Background: a six-bladed fan turns at 2,570 r/min on the end of a 25 mm shaft. Its blades sit on a flat steel spider, and this part joins spider and shaft.

Requirements, measured along the shaft from the spacer that this part butts against:

- The shaft ends at 46 mm. A 34 mm end plate with an M10 bolt must clamp this part, not the shaft.
- The shaft has an 8 x 7 x 32 key.
- The spider's near face lies at 34 mm. It is 5 mm thick, with a 50.2 mm centre hole and three 11 mm holes on a 76 mm circle, for M10 x 16 bolts from the far side.
- Balancing screws, M6, stand on a 118 mm circle.
- Torque 15 N m, and 50 N m when the clutch grabs.
- The rotor must run true. Damp, chemical mist. 300 a year.

A hub turned in one piece keeps bore, centring diameter and flange face true to each other, and that decides how the rotor runs. I use C45 bar, zinc-plated.

The body is 50 mm across and enters the spider's 50.2 mm hole, so it centres the spider and the bolts only clamp. The flange's face lies at 34 mm. It is 12 mm thick, and the bolts have 16 - 5 = 11 mm of thread in it. Its 100 mm diameter stays about 3 mm inside the heads of the balancing screws.

The hub is 48 mm long, 2 mm more than the shaft, so the end plate bears on it.

A keyway runs right through the bore. The key bears 3 mm high over its 24 mm straight length: at 50 N m that is 50 / 0.0125 / 72 = 56 MPa, and 17 MPa in normal running.

The part in build123d (millimetres):

```python
"""Fan hub."""

import math
from build123d import *

KEYS, KEY_HUB = {25: (8, 7, 4, 32), 35: (10, 8, 5, 80)}, 3.3  # DIN 6885 A, by shaft: width, height, depth in the shaft, length; depth in the hub
LEAD = 1  # chamfer on seats and shaft ends
B6205 = (25, 52, 15)
HUB_D, HUB_FLANGE_W, HUB_FLANGE_T, HUB_BOLT_OUT = {25: 50, 35: 58}, 25, 12, 13  # by bore
HUB_PCD = {bore: d + 2 * HUB_BOLT_OUT for bore, d in HUB_D.items()}
FAN_HUB_L = 48
FAN_HUB_SEAT = 34


def polar(radius, angle, centre=(0, 0)):
    return centre[0] + radius * math.cos(math.radians(angle)), centre[1] + radius * math.sin(math.radians(angle))


def outline(*corners):
    """The face within corners (u, v), or (u, v, radius)."""
    with BuildSketch() as sketch:
        with BuildLine():
            FilletPolyline([c[:2] for c in corners], radius=[c[2] if len(c) > 2 else 0 for c in corners], close=True)
        make_face()
    return sketch.sketch


def section(*corners):
    """A half section (radius, height), ready to revolve about z."""
    return Plane.XZ * outline(*corners)


def circle_of(count, diameter, first=0):
    return [polar(diameter / 2, first + k * 360 / count) for k in range(count)]


def hub_keyway(bore, low, high):
    with BuildPart() as room:
        with Locations((0, 0, low)):
            Box(bore / 2 + KEY_HUB, KEYS[bore][0], high - low, align=(Align.MIN, Align.CENTER, Align.MIN))
    return room.part


SPIDER_BOLTS = circle_of(3, HUB_PCD[B6205[0]], 60)
bore = B6205[0]
low = 0
high = FAN_HUB_L
seat = FAN_HUB_SEAT
bolts = SPIDER_BOLTS

r, f, b = HUB_D[bore] / 2, HUB_D[bore] / 2 + HUB_FLANGE_W, bore / 2
with BuildPart() as hub:
    revolve(section((b + LEAD, low), (r - LEAD, low), (r, low + LEAD), (r, seat - HUB_FLANGE_T), (f, seat - HUB_FLANGE_T), (f, seat), (r, seat),
                    (r, high - LEAD), (r - LEAD, high), (b + LEAD, high), (b, high - LEAD), (b, low + LEAD)), Axis.Z)
    add(hub_keyway(bore, low, high), mode=Mode.SUBTRACT)
    with Locations(*bolts):
        Hole(5)  # M10

result = hub.part
```
